Two painted covers, front and rear, close a robot's conical body but leave its sides open. This part closes the left side and should look like a long white oval laid over them. Its mirror twin is drawn separately. 300 a year.

Angles are from straight ahead, heights from the floor. The painted covers' outer face has radius 200 at height 35 and narrows by 5.3°. The front cover ends at 44.5° at height 80, 34° at 155, 25° at 255, 19° at 470, 31° at 685 and 41° at 745. The rear one ends at 114° to 115°. Hide both edges from height 60 to 780.

At the top a 2 mm trim ring lies on a plane that is 793 high at the axis and falls 9° toward the front; finish level with the ring's top. Four steel brackets, glued inside the part, drop over pegs: at 66° and 98° on the chassis, 103 high, which bears the weight, and at 70° and 98° on the neck plate, 730 high. An M4 screw at 117.5°, height 450, locks the part to the rear cover across a 0.5 mm shim. Keep 25 mm off the floor. No hard mould longer than half a metre.

The open side is over 700 mm tall, so I form the shell from ABS sheet and trim it with a router. White sheet needs no paint. It is 3 mm thick and its outer face stands 3.5 mm proud of the painted covers. That leaves the 0.5 mm for the shim, and a step that reads as a separate oval.

The front edge runs about 12 mm ahead of the front cover's edge along most of its height, down to 15° at the waist. The rear edge bulges to 122° at mid height, about 7° past the rear cover's edge. Near the floor both edges sweep in, and the shell ends at height 32.

The top follows the sloping plane, raised by 2 mm, so it finishes level with the trim ring. The lock screw gets a 4.5 mm hole, drilled square to the skin, about 13 mm inside the rear edge.

The router trims from the middle of the shell, at 68°, where it meets the front and rear edges at similar slants.

The model, in FreeCAD:

```python
"""Left shell, drawn with its middle facing -y. Turned 68° about z, from -y toward +x, it stands in its place on the robot, which faces -y. Origin: on the body's axis, at the floor."""

import math
import FreeCAD as App
import Part
from FreeCAD import Vector

FOOT_R, FOOT_Z, CONE = 200, 35, 5.3
RIM_Z, RIM_SLOPE = 793, 9
SKIN = 3
PROUD = 3.5
SHELL_FOOT_Z, SHELL_MIDDLE = 32, 68
SHELL_FRONT = [(60, SHELL_FOOT_Z), (50, 45), (41, 80), (30, 155), (21, 255), (16, 360), (15, 470), (19, 600), (26, 685), (36, 745), (45, 774)]  # degrees from the front, height
SHELL_BACK = [(108, SHELL_FOOT_Z), (116, 60), (120, 160), (122, 450), (120, 720), (118, 780)]
SHELL_TOP = (52, 114)
LOCK_ANGLE = 117.5
LOCK_Z = 450
TRIM_T = 2


def sin(degrees):
    return math.sin(math.radians(degrees))


def cos(degrees):
    return math.cos(math.radians(degrees))


def tan(degrees):
    return math.tan(math.radians(degrees))


def about(angle, radius):
    """A point in plan, so many degrees from -y toward +x."""
    return radius * sin(angle), -radius * cos(angle)


def cone_r(z):
    return FOOT_R - (z - FOOT_Z) * tan(CONE)


def rim_z(angle, out):
    """Height at which the rim's plane meets the cone, grown by out."""
    dip = cos(angle) * tan(RIM_SLOPE)
    return RIM_Z - (cone_r(RIM_Z) + out) * dip / (1 - dip * tan(CONE))


def on_skin(angle, z, out=0.0):
    """The point on the cone there, moved outward by out, and the outward normal."""
    normal = Vector(*about(angle, cos(CONE)), sin(CONE))
    return Vector(*about(angle, cone_r(z)), z) + normal * out, normal


def cone(out):
    """The body, solid and grown by out; its seam lies at the back."""
    sections = []
    for z in (FOOT_Z - 25, RIM_Z / 2, RIM_Z + 45):
        circle = Part.makeCircle(cone_r(z) + out, Vector(0, 0, z), Vector(0, 0, 1))
        sections.append(Part.Wire([circle.rotated(Vector(0, 0, 0), Vector(0, 0, 1), 90)]))
    return Part.makeLoft(sections, True)


def skin(outline, out, wall):
    """What an outline, seen from -y, cuts from a wall of the cone."""
    patch = outline.extrude(Vector(0, -(FOOT_R + 20), 0))
    return patch.common(cone(out)).cut(cone(out - wall))


def seen(points, out=0.0, middle=0):
    """Points (angle, z) of the cone as the trimming router sees them from the angle middle."""
    return [((cone_r(z) + out) * sin(angle - middle), z) for angle, z in points]


def rim_points(first, last, out, rise):
    return [(a, rim_z(a, out) + rise) for a in (first + (last - first) * k / 10 for k in range(11))]


def spline(points):
    curve = Part.BSplineCurve()
    curve.interpolate(points)
    return curve.toShape()


def shell_outline(side):
    """The white oval: side 1 is the left one."""
    top = rim_points(*SHELL_TOP, PROUD, TRIM_T)
    front, back, top = ([Vector(side * x, 0, z) for x, z in seen(p, PROUD - SKIN, SHELL_MIDDLE)] for p in (SHELL_FRONT + top[:1], SHELL_BACK + top[-1:], top))
    foot = Part.LineSegment(front[0], back[0]).toShape()
    return Part.Face(Part.Wire([spline(front), spline(top), spline(back), foot]))


def shell_holes(side):
    return [(side * (LOCK_ANGLE - SHELL_MIDDLE), LOCK_Z, 4.5)]


outline = shell_outline(1)
out = PROUD
holes = shell_holes(1)

piece = skin(outline, out, SKIN)
for angle, z, diameter in holes:
    point, normal = on_skin(angle, z, out)
    piece = piece.cut(Part.makeCylinder(diameter / 2, 4 * SKIN, point - normal * (2 * SKIN), normal))

result = piece
Part.show(result)
```
